We need the lower deck of a six-wheel robot chassis, 5,000 a year. Datum is its centre, X forward, Y left.

- Eight M3 posts stand at (±21, ±34) and (±130, ±34). The upper deck's underside is 30 mm above this deck.
- Three axle brackets hang below at x = -104, 0 and 104, each on four M3 screws on a 20 mm circle, on the X and Y directions.
- At each axle, both sides, a 14 mm shock leans out through the deck's plane, never nearer the centreline than 24 mm.
- Three board standoffs with 4.2 mm shanks press in at (-82, 37), (-32, 37) and (-57, 21).
- A keyed M12 toggle switch, case 29 x 19 mm and 20 mm deep, points left at x = 52.
- Twelve 1.8 mm motor leads rise from the brackets.
- The switch's four 2.8 mm leads run along the centreline toward the board, held down by two 2.5 mm cable ties at x = ±33.

Tyres come within 66 mm of the centreline. The posts share the upper deck's 60 N payload with the shocks. Use is dry but gritty.

At 5,000 a year a compound die pays: it pierces and blanks the flat deck in one stroke. The material is 2 mm 5052-H32, which folds without cracking, painted against grit and scratches.

The deck is 280 x 86 mm, which leaves 10 mm beyond the end posts and 9 mm beside them. Six notches, 32 mm wide, reach in to 22 mm from the centreline and so clear the shocks by at least 2 mm, measured in the deck's plane. They leave 3.3 mm of metal beside the inner posts' holes. Two windows between the axles let five motors' leads up; the sixth motor's pass through a notch.

The switch needs an upright panel, so a 19 mm wide tab is folded up in a seventh notch instead of adding a bracket. Its 12.2 mm hole is 15 mm above the deck, half-way to the upper one, which leaves 5.5 mm over and under the case. A small key in the hole stops the switch from turning. Four 2.7 mm holes at (±33, ±3.3) take the ties over the switch's leads. The spare ones take M2.5 screws or cable ties, but the twelve at y = ±17.5 take ties only: the brackets, 33 mm wide, reach 0.35 mm under them.

CAD program (build123d, mm):

```python
"""Lower deck."""

from math import cos, dist, radians, sin
from build123d import *

T = 2
BEND_R = 2
M3_CLEAR = 3.4
AXLE_PITCH = 104
AXLES = (-AXLE_PITCH, 0, AXLE_PITCH)
DECK_L, DECK_W, DECK_R = 280, 86, 5
POSTS = [(way * x, side * 34) for x in (21, 130) for way in (-1, 1) for side in (-1, 1)]
GRID_Y = 12
END_ROW = 131
TAB_R = 4.5
NOTCH_W, NOTCH_Y, NOTCH_R = 32, 22, 4
WIRE_WINDOW = [(42, 4), (58, 14), (66, 14)]  # corners of a quarter of the two windows
TIE_X, TIE_Y = 33, 3.3  # holes for cable ties
LOWER_HOLES = [*[(END_ROW, j * GRID_Y) for j in range(3)], (81, 31), (52, 31), (32, 31), (109, 17.5), (99, 17.5), (5, 17.5), (73, TIE_Y), (TIE_X, TIE_Y)]  # each in all four quarters
LOWER_HOLE_D = 2.7  # for M2.5 screws or cable ties; beside the brackets, at Y = 17.5, for ties only
BOLT_CIRCLE = 20  # four screws hold each pivot bracket
SWITCH_X, SWITCH_Y, SWITCH_UP = 52, 31, 15  # on the tab's inner face, and over the deck
SWITCH_TAB_W, SWITCH_TAB_H = 19, 25
SWITCH_D = 12
SWITCH_HOLE, SWITCH_KEY = SWITCH_D + 0.2, (0.8, 1.6)  # a key in the tab's hole keeps the switch from turning
PCB_W = 34
PCB_AT = (-57, (DECK_W - PCB_W) / 2)
PCB_SCREWS = [(-25, 11), (25, 11), (0, -5)]
STANDOFFS = [(PCB_AT[0] + x, PCB_AT[1] + y) for x, y in PCB_SCREWS]
STANDOFF_D = 4.2


def polar(r, angle):
    return r * cos(radians(angle)), r * sin(radians(angle))


def bend_section(x, y):
    """A right-angled bend about (x, y), in the quarter toward +X and +Y."""
    with BuildSketch() as section:
        with Locations((x, y)):
            Circle(BEND_R + T)
            Circle(BEND_R, mode=Mode.SUBTRACT)
            Rectangle(BEND_R + T, BEND_R + T, align=Align.MIN, mode=Mode.INTERSECT)
    return section.sketch


def bracket_holes():
    return [polar(BOLT_CIRCLE / 2, 90 * k) for k in range(4)]


def lower_deck_holes():
    """Left out where the switch's tab and the board's standoffs stand."""
    holes = sorted({(way * x, side * y) for x, y in LOWER_HOLES for way in (-1, 1) for side in (-1, 1)})
    return [hole for hole in holes if all(dist(hole, other) > 2 * STANDOFF_D for other in [*STANDOFFS, (SWITCH_X, SWITCH_Y)])]


def lower_deck_outline():
    with BuildSketch() as outline:
        Rectangle(DECK_L, DECK_W)
        with Locations(*[(x, side * DECK_W / 2) for x in AXLES for side in (-1, 1)]):
            Rectangle(NOTCH_W, DECK_W - 2 * NOTCH_Y, mode=Mode.SUBTRACT)  # the shocks pass here
        with Locations((SWITCH_X, SWITCH_Y - BEND_R)):
            Rectangle(SWITCH_TAB_W + 2 * T, DECK_W, align=(Align.CENTER, Align.MIN), mode=Mode.SUBTRACT)
        fillet([v for v in outline.vertices() if abs(v.X) < DECK_L / 2 and v.Y != SWITCH_Y - BEND_R], NOTCH_R)
        fillet([v for v in outline.vertices() if abs(v.X) == DECK_L / 2], DECK_R)
        fillet([v for v in outline.vertices() if v.Y == SWITCH_Y - BEND_R], T / 2)
        with BuildSketch(mode=Mode.PRIVATE) as windows:
            Polygon(*[(x, -y) for x, y in WIRE_WINDOW], *WIRE_WINDOW[::-1], align=None)
            fillet(windows.vertices(), T)
            mirror(about=Plane.YZ)
        add(windows.sketch, mode=Mode.SUBTRACT)
        with Locations(*POSTS, *[(axle + x, y) for axle in AXLES for x, y in bracket_holes()]):
            Circle(M3_CLEAR / 2, mode=Mode.SUBTRACT)
        with Locations(*lower_deck_holes()):
            Circle(LOWER_HOLE_D / 2, mode=Mode.SUBTRACT)
        with Locations(*STANDOFFS):
            Circle(STANDOFF_D / 2, mode=Mode.SUBTRACT)
    return outline.sketch


def switch_tab_outline():
    """Above its bend, from the deck's top"""
    with BuildSketch() as outline:
        with Locations((0, BEND_R)):
            Rectangle(SWITCH_TAB_W, SWITCH_TAB_H - BEND_R, align=(Align.CENTER, Align.MIN))
        fillet(outline.vertices().group_by(Axis.Y)[-1], TAB_R)
        with Locations((0, SWITCH_UP)):
            Circle(SWITCH_HOLE / 2, mode=Mode.SUBTRACT)
            with Locations((SWITCH_HOLE / 2, 0)):
                Rectangle(*SWITCH_KEY, align=(Align.MAX, Align.CENTER))
    return outline.sketch


along_edge = Plane((SWITCH_X, SWITCH_Y, T), x_dir=(1, 0, 0), z_dir=(0, -1, 0))
across_edge = Plane(along_edge.origin, x_dir=(0, 1, 0), z_dir=(-1, 0, 0))
with BuildPart() as deck:
    extrude(lower_deck_outline(), amount=T)
    extrude(across_edge * bend_section(-BEND_R, -BEND_R), amount=SWITCH_TAB_W / 2, both=True)
    extrude(along_edge * switch_tab_outline(), amount=T, dir=(0, 1, 0))

result = deck.part
```
